For a model railway wheelset: an axle that joins two plastic wheels and runs in the truck's side frames. Sizes are in mm from the axle's middle.

- Wheel hubs have a 1.29 bore. Their inner faces must sit at ±6.25, which sets the wheels' spacing on the track; their outer faces are at ±10.05.
- The bearings are closed 60° cones with bottoms at ±13.05, 0.2 across there and 1.8 at the mouth.
- End play between 0.1 and 0.4 in total.
- Each axle carries 0.3 N. Wheels are 9.6 across, and the car should start rolling on a 2% slope.
- Indoor use, often without oil.
- Four per car, 80,000 a year.

Friction at the bearings decides the ends. A plain 1.3 mm journal with a friction coefficient of 0.25 needs a slope of 0.25 × 0.65/4.8 = 3.4%, which is too much. Pointed ends bring the friction radius down to 0.1 mm and the slope to about 0.6%.

The points are 50° in the 60° cones, so only the edge of the 0.2 mm tip touches. The length over the points is 25.8 mm, for 0.3 mm of end play.

The middle is 1.6 mm thick and ends in shoulders at ±6.25 mm. The wheels are pressed home against them, so the turned length sets the track spacing and no gauge is needed. The seats are 1.3 mm, 0.01 mm over the bore. That centres the wheels but doesn't surely hold them: a moulded bore varies by about ±0.02 mm, so on plain seats a wheel can be loose and creep off its shoulder. Each seat therefore has a straight knurl of 14 ridges, from 7 to 9 mm from the axle's middle. It is 1.35 mm over the ridges, which still bite into the widest bore, 1.31 mm.

Free-cutting brass turns quickly to these small points from bar. Nickel plating gives a hard, clean running surface. The wheels insulate, so a metal axle is safe.

CAD program (CadQuery, mm):

```python
"""Axle."""

from math import radians, tan
import cadquery as cq

BACK_TO_BACK = 14.5
HUB_OUT = 1
AXLE_D, AXLE_L, SEAT_D = 1.6, 25.8, 1.3
KNURL_D, KNURL_X, KNURL_L, RIDGES, RIDGE_BAR = 1.35, 7, 2, 14, 0.2  # on each seat, to hold the wheel
SHOULDER_X = BACK_TO_BACK / 2 - HUB_OUT  # the wheels are pressed home on the shoulders, which set the gauge
POINT_ANGLE, POINT_D = 50, 0.2
POINT_L = (SEAT_D - POINT_D) / 2 / tan(radians(POINT_ANGLE / 2))


def both_sides(points):
    """An outline that is symmetric about x = 0, from its right half."""
    return [*points, *((-x, y) for x, y in reversed(points) if x)]


half = [(SHOULDER_X, AXLE_D / 2), (SHOULDER_X, SEAT_D / 2), (AXLE_L / 2 - POINT_L, SEAT_D / 2), (AXLE_L / 2, POINT_D / 2), (AXLE_L / 2, 0)]
result = cq.Workplane("XY").polyline(both_sides(half)).close().revolve(360, (0, 0, 0), (1, 0, 0))
# Knurls: square bars sunk in the seats, each with one edge proud
for x in (-KNURL_X - KNURL_L, KNURL_X):
    bars = cq.Workplane("YZ", origin=(x, 0, 0)).polarArray((KNURL_D - RIDGE_BAR) / 2, 180 / RIDGES, 360, RIDGES).polygon(4, RIDGE_BAR)
    result = result.union(bars.extrude(KNURL_L))
```
